Two channel-shaped wings on one hinge pin must be thrown open behind a wall, in any position. Measured from the point where the pin crosses a 3 mm rod, the pin has two grooves, 4.3 mm across at the floor and 1.65 mm wide, centred 2.525 mm to either side; elsewhere it is 4.95 mm thick. Open, the wings point away from each other, each leaning 12 degrees toward the room from square to the rod. The insides of their backs lie 4.2 mm from the pin's axis, and they are 24.5 mm long and 6.7 and 9.1 mm wide inside. Each folds 81 degrees toward the room. Holding a wing open against its weight takes 0.5 N mm, and at least three times that is wanted; folding may take 3 N at a tip. The spring should also keep the pin from sliding out. A million are needed yearly, for dry rooms.

The rod occupies the middle, so the spring is a double torsion spring: a coil in each groove, a loop round the rod to one wing and two straight legs to the other. It is formed from one length of 0.35 mm spring steel wire and phosphated, as electroplating could embrittle it.

Each coil has about three turns of 7.2 mm mean diameter. Wound up 55 degrees with the wings open, the pair gives 3.5 N mm, seven times a wing's need. Folding adds 162 degrees and brings about 14 N mm, or 0.6 N at a tip.

Folding winds the coils tighter. They shrink to about 5.9 mm inside, still clear of the 4.95 mm pin, and grow to about 1.6 mm long, within the grooves.

The legs and loop are 21.5 mm long, so they press far out on the backs. With the wings open, their reaction pulls the coils into the grooves, which retains the pin.

CAD program (FreeCAD, mm):

```python
"""Spring, drawn as it sits with the wings open, already wound up 55 degrees.

The origin is on the coils' axis, midway between them: 1.275 mm from the pin's axis, toward the room.
z runs along the pin, the loop points to -y and the legs to +y.
"""

import FreeCAD as App
import Part
from FreeCAD import Vector
from math import atan2, cos, degrees, pi, radians, sin

SHEET = 1
BACK = 5.2  # from the pivot to the outside of the web
WEB = BACK - SHEET  # and to its inside
SLOPE = 12  # of each back, when open
INNER_WIDTH = 8.7
WAIST, GROOVE_D = 3.4, 4.3  # a groove on each side keeps a coil off the rod, and the coils keep the pin in
GROOVE_WIDTH = (INNER_WIDTH - WAIST) / 2 - SHEET  # out to the inner ear
WIRE, COIL_R = 0.35, 3.6
TURNS, COIL_PITCH = 3, 0.36  # of each coil
LEG_ANGLE = 4.5  # between each leg and its web
LOOP_R = 0.8  # corners of the loop that joins the coils
WRAP = 360 * TURNS + 2 * (SLOPE - LEG_ANGLE)
COIL_LENGTH, COIL_LEAD = COIL_PITCH * WRAP / 360, degrees(atan2(COIL_PITCH, 2 * pi * COIL_R))
COIL_X = COIL_R - (WIRE + GROOVE_D) / 2  # the legs press the coils into the back of their grooves
COIL_Y = (WAIST + GROOVE_WIDTH - COIL_LENGTH) / 2  # where each coil begins
LEG = (WEB - WIRE / 2 + COIL_X * cos(radians(SLOPE)) - COIL_R * cos(radians(LEG_ANGLE))) / sin(radians(LEG_ANGLE))  # ends on the web


def spring_path():
    """From the middle of the loop through one coil to the tip of its leg."""
    middle = Vector(COIL_R, -LEG, 0)
    arc_start = Vector(COIL_R, -LEG, COIL_Y - LOOP_R)
    arc_middle = Vector(COIL_R, -LEG + LOOP_R * (1 - cos(pi / 4)), COIL_Y - LOOP_R * (1 - sin(pi / 4)))
    arc_end = Vector(COIL_R, -LEG + LOOP_R, COIL_Y)
    loop = [
        Part.LineSegment(middle, arc_start).toShape(),
        Part.Arc(arc_start, arc_middle, arc_end).toShape(),
        Part.LineSegment(arc_end, Vector(COIL_R, 0, COIL_Y)).toShape(),
    ]
    helix = Part.makeHelix(COIL_PITCH, COIL_LENGTH, COIL_R)
    helix = helix.rotated(Vector(0, 0, 0), Vector(1, 0, 0), -COIL_LEAD).translated(Vector(0, 0, COIL_Y))
    coil = helix.Edges[0]
    end = coil.Vertexes[-1].Point
    leg = Part.LineSegment(end, end + coil.tangentAt(coil.LastParameter) * LEG).toShape()
    return Part.Wire([*loop, coil, leg])


path = spring_path()
profile = Part.Wire(Part.Circle(Vector(COIL_R, -LEG, 0), Vector(0, 0, 1), WIRE / 2).toShape())
half = path.makePipeShell([profile], True, True)

result = half.fuse(half.mirror(Vector(0, 0, 0), Vector(0, 0, 1))).removeSplitter()
Part.show(result)
```
